When a robotic mower parks, a sprung contact in its dock presses up against this part and charges it with 2.5 A at 21 V. It is mounted inside the nose on two bosses, 41 mm apart across the mower, for 2.9 mm screws. Take the boss tops as the datum. Between them the floor has an opening 33 mm long and 13 mm wide, and the dock must meet a flat face 10 mm below the datum. The mower may arrive several millimetres off to either side. A rubber buffer toward the other pole begins 24.5 mm from the part's centre; on the far side the lead arrives with a 4.8 x 0.8 crimp receptacle. The face is wet with dew and rubbed at every docking. Yearly need: 40,000.

One strip can be spring-hard contact, bracket and terminal at once. I stamp it from 0.8 mm phosphor bronze, because that thickness is what the receptacle takes, and nickel-plate it against dew and wear. At 40,000 a year a progressive die pays.

The strip is 12 mm wide, to pass the 13 mm opening. Its middle is bent down 10 mm on legs at 65 degrees, which leaves a flat face of about 19 mm, so the mower may stand some 9 mm off centre. The inside bend radius is 1.6 mm, twice the thickness, so that the bronze does not crack.

The ears carry 3.2 mm holes, nearly 2 mm clear of the bends. They end 24.2 mm from the centre, just short of the buffer. On one end the strip narrows to a tab 4.8 mm wide and 7.5 mm long for the receptacle. The tab is the smallest section: 2.5 A over 3.8 mm² is 0.65 A/mm², which stays cool.

The model, in CadQuery:

```python
"""Charging contact."""

import math
import cadquery as cq

CONTACT_W = 12
CONTACT_PITCH = 41
CONTACT_END, CONTACT_TAB = 24.2, (7.5, 4.8)  # the tab takes a DIN 46245 receptacle 4.8 x 0.8


def tan(degrees):
    return math.tan(math.radians(degrees))


CONTACT_T, CONTACT_FACE, CONTACT_DROP, CONTACT_BEND, CONTACT_R = 0.8, 22, 10, 65, 1.6


def contact_line(offset):
    """Half of the contact's middle line, moved up by offset with sharp corners, as (y, z)."""
    knee = CONTACT_FACE / 2 + CONTACT_DROP / tan(CONTACT_BEND)
    shift = offset * tan(CONTACT_BEND / 2)
    z = CONTACT_T / 2 + offset
    return [(CONTACT_FACE / 2 - shift, z - CONTACT_DROP), (knee - shift, z), (CONTACT_END, z)]


half = contact_line(CONTACT_T / 2) + contact_line(-CONTACT_T / 2)[::-1]
contact = (
    cq.Workplane("YZ")
    .polyline(half + [(-y, z) for y, z in half[::-1]])
    .close()
    .extrude(CONTACT_W / 2, both=True)
)

# inside of the bends, then outside
contact = (
    contact.edges("|X exc (>Z or <Z)")
    .filter(lambda e: abs(e.Center().y) < CONTACT_PITCH / 2)
    .fillet(CONTACT_R)
)
contact = (
    contact.edges("|X and (>Z or <Z)")
    .filter(lambda e: abs(e.Center().y) < CONTACT_PITCH / 2)
    .fillet(CONTACT_R + CONTACT_T)
)

tab = (
    cq.Workplane("XY")
    .box(CONTACT_TAB[1], CONTACT_TAB[0], CONTACT_T, centered=(True, True, False))
    .translate((0, CONTACT_END + CONTACT_TAB[0] / 2, 0))
)
holes = (
    cq.Workplane("XY")
    .pushPoints([(0, CONTACT_PITCH / 2), (0, -CONTACT_PITCH / 2)])
    .circle(1.6)
    .extrude(CONTACT_T)
)

result = contact.union(tab).cut(holes)
```
